- Runs inside a 45 mm pipe with a 0.5 mm wall and passes the seam-pressing force from a mandrel to the pipe's bottom wall.
- Axle: across the pipe, 11.5 mm below its centre.
- Bearing: a needle bearing 14 mm outside and 15 mm long is pressed into the wheel.
- Pocket: 16 mm wide, with hard chromed side walls that guide the wheel.
- Above it turns another wheel. At the tightest of the four places that one is 20 mm in diameter, on an axle 21 mm higher.
- Load 2.5 kN, at about 144 rpm, one shift a day.
- The pipe is painted inside too.
- 80 a year.

The pipe's bore has a radius of 22 mm and the axle is 11.5 mm off centre, so the wheel must be 21 mm in diameter. That leaves at least 0.5 mm to the wheel above.

A straight face would touch the round bore only at its two edges and cut into the paint. I crown it to the bore's own 22 mm radius, which spreads 2.5 kN over the full width. The diameter falls to 18 mm at the rims, leaving 2 mm of wall round the bearing there and 3.5 mm in the middle.

The width of 15.8 mm gives 0.1 mm of play to each pocket wall and covers the whole bearing. Such a thin ring under a rolling load needs hard steel: 100Cr6, turned, hardened and ground.

CAD program (OpenSCAD, mm):

```openscad
// Backing wheel.

$fn = 180;

PIPE_D = 45;
PIPE_R = PIPE_D / 2;
STRIP_T = 0.5;
N7 = 0.02;
MANDREL_GROOVE = 16;
SEAM_WHEEL_D = 21;
NEEDLE_BEARING = [10, 14, 15];
BACK_WHEEL_Z = SEAM_WHEEL_D / 2 + STRIP_T - PIPE_R;

WHEEL_HALF = MANDREL_GROOVE / 2 - 0.1;
NEEDLE_BORE = NEEDLE_BEARING[1] - N7;
RIM_FILLET = 0.5;

// Points on an arc, from angle a to angle b in n steps
function arc(centre, r, a, b, n) =
    [for (k = [0:n]) let (t = a + (b - a) * k / n) centre + r * [cos(t), sin(t)]];

// Its face is an arc about the pipe's axis, from which its own lies so far.
module crowned_wheel(z) {
    crown_r = z + SEAM_WHEEL_D / 2;
    fillet_x = WHEEL_HALF - RIM_FILLET;
    tangent = asin(fillet_x / (crown_r - RIM_FILLET));
    fillet_r = (crown_r - RIM_FILLET) * cos(tangent) - z;
    crown = arc([-z, 0], crown_r, -tangent, tangent, 48);

    // Outline of (radius, place along the axis), bored for a needle bearing
    rotate([0, 90, 0])
        rotate_extrude()
            polygon(concat(
                [[NEEDLE_BORE / 2, -WHEEL_HALF]],
                arc([fillet_r, -fillet_x], RIM_FILLET, -90, -tangent, 16),
                [for (k = [1:len(crown) - 2]) crown[k]],
                arc([fillet_r, fillet_x], RIM_FILLET, tangent, 90, 16),
                [[NEEDLE_BORE / 2, WHEEL_HALF]]
            ));
}

crowned_wheel(-BACK_WHEEL_Z);
```
